Design the gun's body: it carries every other part and is the handle. In mm from the paint inlet's axis on the needle line, x forward, z up: nozzle thread M12x1 from x 10, with a 90 degree sealing cone 9.8 wide at x 0; air above it and a 3 mm dowel beside it, both at radius 11.3; packing nut M6x0.75 from x -17.5; fluid bushing M14x1 from x -84, O-ring bore 11. Fan bushing M10x1 at (-77, 19), its stem sloping 5 degrees down to the head. Air valve M12x1 at (-52.5, -24.3), facing 7 degrees below ahead, bore 10, 43.5 deep. Air nipple M12x1 at (-102, -117.5), leaning back 13 degrees. Paint nipple M12x1 at z -18.5, leaning back 2.5 degrees. Trigger pin 4 mm at (-37.5, 26), between cheeks 13 apart. Air at 4 bar, thinner, 1 m falls; hangs on a 10 mm rail. 20,000 a year.

So many crossing bores leave a thick body, about 20 mm through the grip. Die-cast, it would hold pores that the bores cut into, and 4 bar would find them. At 20,000 a year forging dies pay, so it is a drop forging in 6061-T6, the same on both sides of a flat parting, with 1 mm of stock on the machined faces. As drawn it is not ready for the dies: frame, barrel, grip and bosses meet in sharp inside corners, where metal would lap and the dies' edges wear and crack. The solid below lacks the 3 mm radii that these meeting lines need, so the forging drawing calls for them on every line, and no die is cut until the forge's die model has them. A sharp edge round the floor of the trigger's recess would do the same harm, so a 1.5 mm radius leads from the floor into the walls; it begins outside the trigger's cheeks and clears them.

Long passages are drilled straight. The grip has two: supply air to the valve and, 16 mm ahead, a riser from the valve up through the barrel to the fan stem's bore, which leads to the head. Its 7 mm drill reaches 140 mm deep, 20 diameters; the mouth is tapped M10x1 for a plug. A slanted 4 mm hole brings paint in behind the nozzle's cone, so the thread stays clean.

The body is 12 mm wide at the pivot, which leaves each trigger cheek 0.5 mm. The hook's throat is about 12 mm, for the 10 mm rail. Shallow ribs, 0.5 mm deep, give the palm some grip.

The part in FreeCAD (millimetres):

```python
"""Body."""

import FreeCAD as App
import Part
from FreeCAD import Vector
from math import atan, cos, dist, radians, sin, sqrt, tan

# d, pitch
M6_FINE = (6, 0.75)
M10 = (10, 1)
M12 = (12, 1)
M14 = (14, 1)
POINTS = {"drill": 118, "flat": 180, "spot": 90, "cone": 60}  # the angle that each tool leaves


def tapped(thread, depth, drilled, tool="drill"):
    d, pitch = thread
    return [(tool, round((d - pitch) * 20) / 20, drilled), ("tap", d, depth)]


def reamed(d, depth, drilled, tool="drill"):
    return [(tool, d - 0.2, drilled), ("ream", d, depth)]


def axis_at(x, z, angle, ahead=0):
    """A plane in the gun's middle whose normal points so many degrees above straight ahead."""
    c, s = cos(radians(angle)), sin(radians(angle))
    turn = App.Rotation(Vector(0, 1, 0), Vector(-s, 0, c), Vector(c, 0, s), "ZXY")
    return App.Placement(Vector(x + ahead * c, 0, z + ahead * s), turn)


RAKE = 2.5
GRIP_RAKE = 13
FAN_RAKE = 5
VALVE_RAKE = 7
HEAD_FACE, HEAD_BACK, DOME_BACK, HEAD_D = 10, -17.5, -12.5, 35
BARREL_BACK, BARREL_FRONT, BARREL_R, BARREL_DROP = -84, -47, 12, 2.5
PIVOT, PIVOT_D, RECESS_Y, INLET_DROP = (-37.5, 26), 4, 6, 18.5
STOCK = 1  # on the faces that are machined
GASKET_GAP = 1.25
BAFFLE_BACK = HEAD_FACE + GASKET_GAP
AIR_R, AIR_SPAN, AIR_POCKET_W, AIR_POCKET_DEPTH = 11.3, 45, 5.5, 6  # air pocket in the head's face
HORN_SEAT_D = 3
FAN_STEM_D = 4
FAN_REACH = 87.5
DOWEL_D = 3
DOWEL_IN = 4
NEEDLE_D = 3
NEEDLE_CLEAR = NEEDLE_D + 0.4  # the needle floats in its holes, led by its seat and its packing
TAIL_SEAT_DEPTH, TAIL_SEAT_D, CHAMBER_D, CHAMBER_DEPTH = 10, 9.8, 6, 18.5  # the cone that keeps paint from the nozzle's thread
NOZZLE_FACE = axis_at(HEAD_FACE, 0, 0)
FAN_FACE = axis_at(BAFFLE_BACK - sqrt(FAN_STEM_D**2 - HORN_SEAT_D**2) / 2, AIR_R, 180 - FAN_RAKE, FAN_REACH)
VALVE_FACE = axis_at(-52.5, -24.3, -VALVE_RAKE)
FOOT = axis_at(-101.8, -117.5, -90 - GRIP_RAKE)
RISER_OFFSET = 16  # the riser runs up the grip ahead of the air inlet
RISER = App.Placement(FOOT.multVec(Vector(0, RISER_OFFSET, 0)), FOOT.Rotation)
INLET = axis_at(0, 0, -90 - RAKE, INLET_DROP)
PAINT_WAY = axis_at(1.4, -INLET_DROP, -65)  # slants from the inlet's mouth to the chamber behind that cone
VALVE_DEPTH, PACKING_DEPTH, PLUG_DEPTH = 43.5, 7, 6.5
BARREL_BORE = 11
VALVE_BORE = 10
# face, then tool, d, depth of each hole
PORTS = {
    "nozzle": (NOZZLE_FACE, [*tapped(M12, 8.5, TAIL_SEAT_DEPTH, "flat"), ("flat", CHAMBER_D, CHAMBER_DEPTH),
                             ("drill", NEEDLE_CLEAR, 22), ("spot", TAIL_SEAT_D, TAIL_SEAT_DEPTH)]),
    "dowel": (App.Placement(Vector(HEAD_FACE, AIR_R, 0), NOZZLE_FACE.Rotation), reamed(DOWEL_D, DOWEL_IN, DOWEL_IN + 0.6)),
    "barrel": (axis_at(BARREL_BACK, 0, 180), [("flat", 19, 0), *tapped(M14, 18, 31), *reamed(BARREL_BORE, 39, 40)]),
    "packing": (axis_at(HEAD_BACK, 0, 180), tapped(M6_FINE, 5.8, PACKING_DEPTH)),
    "fan": (FAN_FACE, [("flat", 17, 0), *tapped(M10, 14, 27), ("drill", 7, 83)]),
    "air valve": (VALVE_FACE, [("flat", 17, 0), *tapped(M12, 9, 15), *reamed(VALVE_BORE, 21, VALVE_DEPTH, "flat")]),
    "air inlet": (FOOT, [("flat", 23, 0), *tapped(M12, 16, 75), ("drill", 8.5, 96)]),
    "grip bore": (RISER, [("flat", 11, PLUG_DEPTH), *tapped(M10, PLUG_DEPTH + 11, 91)]),
    "riser": (RISER, [("drill", 7, 140)]),
    "paint inlet": (INLET, [("flat", 20, 0), *tapped(M12, 9.7, 11.2, "flat")]),
    "paint way": (PAINT_WAY, [("drill", 4, 18.4)]),
    "pivot": (App.Placement(Vector(PIVOT[0], -RECESS_Y, PIVOT[1]), App.Rotation(Vector(1, 0, 0), 90)), reamed(PIVOT_D, 13, 14)),
}
FRAME_SIDE = (10.3, -0.01, -0.12)  # half the width at the origin, and its change along x and z
FRAME = [
    (-75, -2.5, -73, 12), (-78, 2, -75.5, 13.5), (-78, 10, -75.8, 16), (-77.6, 18, -75.5, 19), (-77, 24, -74.8, 21), (-74.5, 27.7, -72, 22),
    (-68, 32.2, -64.5, 26), (-59, 37.5, -55.5, 31), (-50, 42, -47, 35.5), (-41, 45.6, -39, 40), (-33, 48.2, -32, 43.8), (-26, 49.8, -26, 46.6),
    (-19, 50.3, -19.5, 47.8), (-12.6, 48.2, -14, 46.3), (-8.5, 44.2, -10.2, 42.9), (-6, 38.5, -8, 39), (-7.5, 35.6, -8.2, 38), (-10.2, 37, -9, 38.5),
    (-12.8, 40.8, -11.2, 42), (-16, 43.5, -14.8, 45.3), (-20, 44.4, -20, 46.6), (-24.8, 43, -26, 45), (-28.3, 39.3, -31, 40.8), (-29.6, 34.5, -33, 34),
    (-27.5, 28.5, -30.5, 25.8), (-22.5, 26, -24, 21.5), (-14, 24.7, -15, 18), (-5, 23.2, -7, 15.5), (1.5, 21, -2, 13), (6.5, 18, 1, 10),
    (9, 12.5, 2.5, 6), (8, 0, 3, 0), (5, -11, 1.5, -7), (-3, -15, -3, -10), (-10, -15.5, -9, -11), (-15, -14.7, -13, -11), (-17.3, -12, -14.5, -9.5),
    (-17.5, -6, -14.7, -5), (-17.5, 1.5, -14.7, 2), (-18, 5.7, -15.5, 8.5), (-21, 7.5, -20.5, 11), (-30, 7.8, -30, 11.3), (-40, 8, -40, 11.5),
    (-44.5, 6.6, -46, 12), (-47.5, 2.5, -51, 12), (-51, -2, -56, 12), (-58, -3.5, -61, 12), (-68, -3.5, -68, 12)]
GRIP_SIDE = (9.3, 0, 0)
GRIP = [
    (-53, -6.5, -57, -8.5), (-51.3, -12, -55, -13), (-51.6, -19, -55.5, -19.5), (-53.3, -28.5, -59, -27.5), (-56, -38, -63, -36), (-59.6, -51, -66.5, -49),
    (-62, -60.5, -68.8, -59), (-62.3, -65.5, -69.4, -64.5), (-59.5, -69.2, -68.4, -68.6), (-54.5, -71, -66.8, -70), (-50.5, -72, -65.5, -70.5), (-48.4, -72.7, -64.9, -70.7),
    (-47.7, -73.8, -64.6, -70.9), (-48.6, -74.8, -64.9, -71.1), (-51, -74.8, -65.7, -71.2), (-55.5, -74.5, -67.2, -71.3), (-61, -74.4, -69.3, -72),
    (-65.3, -76.8, -72.3, -75.5),
    (-68, -83, -74.8, -81.5), (-72, -98.5, -78.5, -97), (-75.3, -111, -81.5, -109.5), (-76.5, -115.2, -82.3, -112.8), (-78.5, -116.5, -83.5, -114),
    (-84, -115.8, -86, -114), (-92, -114, -91, -112), (-97, -108, -93, -107), (-93, -85, -89, -85), (-85, -52, -81, -52), (-80, -25, -76, -25),
    (-77, -11, -73, -12), (-72, -5.5, -69, -8.5), (-60, -5, -61, -8)]
PANEL_SIDE = (10.3, 0, 0)
PANEL = [
    (-84, -11, -84, -13.5), (-74, -10, -74, -13), (-64, -9.6, -65.5, -13), (-59.5, -11, -63.5, -13.8), (-58.8, -15, -63, -16), (-61.5, -26, -65.5, -26),
    (-67, -48, -71, -47.5), (-75.3, -80, -79.3, -79), (-82, -106, -86, -105), (-84, -112.5, -87.5, -111), (-87, -115, -89.5, -112.5), (-94, -115.5, -94, -112.5),
    (-104, -115, -97.5, -112), (-108.7, -113.8, -98.7, -111.3), (-108.9, -110, -98.6, -109.5), (-106.4, -100, -96.1, -100), (-101.4, -80, -91.1, -80),
    (-96.4, -60, -86.1, -60), (-93.4, -48, -83.1, -48), (-91.2, -38, -82, -38), (-91, -32, -83, -29.5), (-93.6, -27.7, -87.5, -23), (-99.4, -24.4, -96, -19.5),
    (-106, -22.7, -102.5, -18.3), (-110, -20.3, -104.5, -17.8), (-109.4, -15.7, -104.5, -16.8), (-106.4, -12.6, -103.5, -15.6), (-102, -11.4, -100.5, -14.6),
    (-93, -11.2, -93, -13.8)]
RIBS, RIB_PITCH, RIB_TOP, RIB_SLANT, RIB_R, RIB_DEPTH = 20, 3, (-84.3, -52.7), 14, 0.8, 0.5
NAME_PLATE, NAME_PLATE_DEPTH = [(-81, -46), (-72, -48), (-88, -111.5), (-96.5, -110)], 0.3
BOSSES = [(axis_at(BARREL_FRONT - STOCK, 0, 0), 17, 8), (FAN_FACE, 15, 8), (VALVE_FACE, 15.5, 8), (FOOT, 17, 10), (INLET, 18, 10)]  # face, d, depth
RECESS = [(-46, 2), (-44.5, 16), (-44, 29), (-31, 29), (-29.5, 20), (-24, 5), (-24, 2)]
RECESS_FLOOR_R = 1.5  # leads from the recess's floor into its walls


def revolved(face, corners, seam=90):
    """The solid within corners (d, z), about the normal of a face, its seam so many degrees from the face's x."""
    points = [Vector(d / 2, 0, z) for d, z in corners]
    solid = Part.Face(Part.makePolygon(points + points[:1])).revolve(Vector(0, 0, 0), Vector(0, 0, 1), 360)
    solid.Placement = face.multiply(App.Placement(Vector(0, 0, 0), App.Rotation(Vector(0, 0, 1), seam)))
    return solid


def drilled(face, holes, clear=3):
    """What the tools take out behind a face whose normal points outward."""
    cuts = []
    for tool, d, depth in holes:
        point = d / 2 / tan(radians(POINTS.get(tool, 180) / 2))
        cuts.append(revolved(face, [(0, round(-depth - point, 6)), (d, -depth), (d, clear), (0, clear)], seam=-30))
    return cuts


def slab(rows, side):
    """A slab that is lofted from one flat side, round its outline at y = 0, to the other."""
    steps = [0.0]
    for a, b in zip(rows, rows[1:] + rows[:1]):
        steps.append(steps[-1] + dist(a[:2], b[:2]))
    rings, last = [], radians(80)
    for turn in (last * k / 4 for k in range(-4, 5)):
        inward, across = (1 - cos(turn)) / (1 - cos(last)), sin(turn) / sin(last)
        points = [Vector(x + (u - x) * inward, across * (side[0] + side[1] * u + side[2] * w), z + (w - z) * inward) for x, z, u, w in rows]
        curve = Part.BSplineCurve()
        curve.interpolate(Points=points, PeriodicFlag=True, Parameters=steps)
        rings.append(Part.Wire([curve.toShape()]))
    return Part.makeLoft(rings, True, False, False, 8)


def flared(floor, height, taper=20, floor_r=0):
    """A prism from an outline towards -y that widens with sharp corners; five narrow flats follow the radius round its floor."""
    last = radians(90 - taper)
    steps = [(floor_r * sin(last * k / 5), floor_r * (1 - cos(last * k / 5))) for k in range(1, 6) if floor_r]
    out, up = steps[-1] if steps else (0, 0)
    steps.append((out + (height - up) * tan(radians(taper)), height))
    rings = [floor.makeOffset2D(wider, 2).Wires[0].translated(Vector(0, -rise, 0)) for wider, rise in steps]
    return Part.makeLoft([floor, *rings], True, True)


def trigger_recess():
    (x0, z), (x1, _) = RECESS[2:4]
    points = [Vector(x, -RECESS_Y, z) for x, z in [*RECESS[3:], *RECESS[:3]]]
    top = Part.Arc(points[-1], Vector((x0 + x1) / 2, -RECESS_Y, z + (x1 - x0) / 2), points[0])
    outline = Part.Wire([*Part.makePolygon(points).Edges, top.toShape()])
    return flared(outline, 6, floor_r=RECESS_FLOOR_R)


def name_plate():
    points = [Vector(x, NAME_PLATE_DEPTH - PANEL_SIDE[0], z) for x, z in NAME_PLATE]
    return flared(Part.makePolygon(points + points[:1]), 1)


def head_dome():
    front = Part.makePolygon([
        Vector(DOME_BACK, 0, 0), Vector(HEAD_FACE + STOCK + 1.5, 0, 0),
        Vector(HEAD_FACE + STOCK, HEAD_D / 2, 0), Vector(HEAD_FACE - 1, HEAD_D / 2, 0),
    ])
    ellipse = Part.Ellipse(Vector(HEAD_FACE - 1, 0, 0), HEAD_FACE - 1 - DOME_BACK, HEAD_D / 2)
    dome = Part.ArcOfEllipse(ellipse, radians(90), radians(180))
    profile = Part.Face(Part.Wire([*front.Edges, dome.toShape()]))
    return profile.revolve(Vector(0, 0, 0), Vector(1, 0, 0), 360)


def barrel():
    """Two solids that meet where the radius round the barrel's front begins."""
    def at(x, r):
        return Vector(x, 0, r - BARREL_DROP)

    radius = 4
    lean = atan(0.8 / BARREL_R)  # of the front
    x = BARREL_FRONT - 2.2 - radius * tan((radians(90) - lean) / 2)
    middle = (radians(90) + lean) / 2
    arc = Part.Arc(
        at(x + radius * cos(lean), BARREL_R - radius + radius * sin(lean)),
        at(x + radius * cos(middle), BARREL_R - radius + radius * sin(middle)),
        at(x, BARREL_R),
    )
    nose = Part.makePolygon([at(x, BARREL_R), at(x, 0), at(BARREL_FRONT - 1.4, 0), arc.StartPoint])
    front = Part.Face(Part.Wire([*nose.Edges, arc.toShape()]))
    end = at(BARREL_BACK - STOCK - 0.7, 0)
    back = Part.Face(Part.makePolygon([end, at(x, 0), at(x, -BARREL_R), at(BARREL_BACK + 0.4, -BARREL_R), end]))
    front, back = [profile.revolve(at(0, 0), Vector(1, 0, 0), 360) for profile in (front, back)]
    return back.fuse(front)


def ribs():
    circle = Part.makeCircle(RIB_R, Vector(PANEL_SIDE[0] + RIB_R - RIB_DEPTH, 0, 0), Vector(0, 1, 0))
    rib = Part.Face(Part.Wire([circle])).revolve(Vector(0, 0, 0), Vector(0, 0, 1), 196)
    rib = rib.rotated(Vector(0, 0, 0), Vector(0, 0, 1), 82)
    places = [Vector(RIB_TOP[0] - k * RIB_PITCH * tan(radians(RIB_SLANT)), 0, RIB_TOP[1] - k * RIB_PITCH) for k in range(RIBS)]
    return [rib.translated(place) for place in places]


def body_blank():
    """The body as it is forged; its far side mirrors the near one"""
    recess, plate = trigger_recess(), name_plate()
    bosses = [revolved(face, [(0, -depth), (d, -depth), (d, STOCK - 1), (d - 1.6, STOCK), (0, STOCK + 0.6)]) for face, d, depth in BOSSES]
    middle, across = Vector(0, 0, 0), Vector(0, 1, 0)
    return (
        slab(FRAME, FRAME_SIDE)
        .fuse(head_dome())
        .cut(recess)
        .cut(recess.mirror(middle, across))
        .fuse(barrel())
        .fuse(slab(GRIP, GRIP_SIDE))  # frame, barrel, grip and bosses meet without blends; the forging drawing calls for 3 mm radii there
        .fuse(slab(PANEL, PANEL_SIDE))
        .fuse(bosses)
        .cut(plate)
        .cut(plate.mirror(middle, across))
        .cut(ribs())
    )


def air_slot(width):
    def at(r, angle, round_end=0):
        """A point in the head's face, or the tip of the slot's round end there."""
        a = radians(angle)
        return Vector(HEAD_FACE, r * cos(a) - round_end * sin(a), r * sin(a) + round_end * cos(a))

    inner, outer = AIR_R - width / 2, AIR_R + width / 2
    start, end = 90 - AIR_SPAN, 90 + AIR_SPAN
    arcs = [
        Part.Arc(at(outer, start), at(outer, 90), at(outer, end)),
        Part.Arc(at(outer, end), at(AIR_R, end, width / 2), at(inner, end)),
        Part.Arc(at(inner, end), at(inner, 90), at(inner, start)),
        Part.Arc(at(inner, start), at(AIR_R, start, -width / 2), at(outer, start)),
    ]
    return Part.Face(Part.Wire([arc.toShape() for arc in arcs]))


body = (
    body_blank()
    .cut(Part.makeCylinder(HEAD_D, 3, Vector(HEAD_FACE, 0, 0), Vector(1, 0, 0)))
    .cut(air_slot(AIR_POCKET_W).extrude(Vector(-AIR_POCKET_DEPTH, 0, 0)))
)
for face, holes in PORTS.values():
    body = body.cut(drilled(face, holes))

result = body
Part.show(result)
```
